- The moving part of the outlet valve in a small oil pump. It keeps the outlet shut until the oil reaches about 0.5 MPa, then opens fully.
- Datum: the seat, a sharp-edged 3.2 mm hole in PP, at z = 0; the pump is above.
- O-ring: 4 mm bore, 1.5 mm cord, centred at z = -3.45 in a fixed room 6.4 mm across. The space below it is open to the bottle.
- Spring: 3.8 outside, 2.8 inside, standing on a floor at z = -11.8 in a pocket 4.2 mm across; 4.35 N at 6.6 mm long, 2.2 N/mm. The floor has a slot 1.2 mm wide across its middle.
- Lift: 0.8 mm.
- The pump's floor is at z = 3.1. The piston comes down onto it and must force the valve open by 0.5 mm, to let air out.
- Worst pressure 5 MPa, valve open. Cooking oil, 70 °C washing.
- 200,000 a year.

Sealing on a bare plastic edge asks for a softer plastic and a clean surface, so I mould this in HDPE and part the mould under the head. Neither the 45° cone nor the sliding shank then carries flash.

The cone shuts on the 3.2 mm edge, where 4.35 N holds 0.54 MPa. The shank is 4 mm. Once the valve is open the oil acts on that larger area, so it stays open down to 0.35 MPa. The shank is long enough for the O-ring to stay on it through the whole lift.

Above the cone a 1.4 mm pin reaches z = 3.6, 0.5 above the pump's floor, for the piston to push. Below the spring's shoulder a tail ends at z = -11, which limits the lift to 0.8 mm.

At 5 MPa the tail passes on 57 N. Beside the floor's slot it bears on only about 1.5 mm², so its tip may dent in that abuse. That would only add a little lift, but it needs a test.

The model, in CadQuery:

```python
"""Outlet plunger. A cone on the seat's edge at z = 0, with a pin for the piston to trip, a shank that slides in the O-ring, and a tail that ends the lift."""

import cadquery as cq

WELD_H = 1.6
FLOOR_T = 1.5
SEAT_D, PLUNGER_D, PLUNGER_HEAD, PLUNGER_H, PLUNGER_LIFT, TRIP = 3.2, 4, 1.5, 5.2, 0.8, 0.5
POCKET_DEPTH = 13.4


def turned(*outline):
    """An outline of (radius, z), revolved about z."""
    return cq.Workplane("XZ").polyline(outline).close().revolve(360, (0, 0), (0, 1))


r, head, seat, pin = PLUNGER_D / 2, PLUNGER_D / 2 + 0.5, SEAT_D / 2, 0.7
tail, tip = WELD_H + PLUNGER_LIFT - POCKET_DEPTH, WELD_H + FLOOR_T + TRIP
plunger = turned((0, tail), (1.15, tail), (1.3, -PLUNGER_H), (r - 0.2, -PLUNGER_H), (r, 0.3 - PLUNGER_H), (r, -PLUNGER_HEAD), (head, -PLUNGER_HEAD), (head, seat - head),
                 (pin, seat - pin), (pin, tip), (0, tip))

result = plunger
```
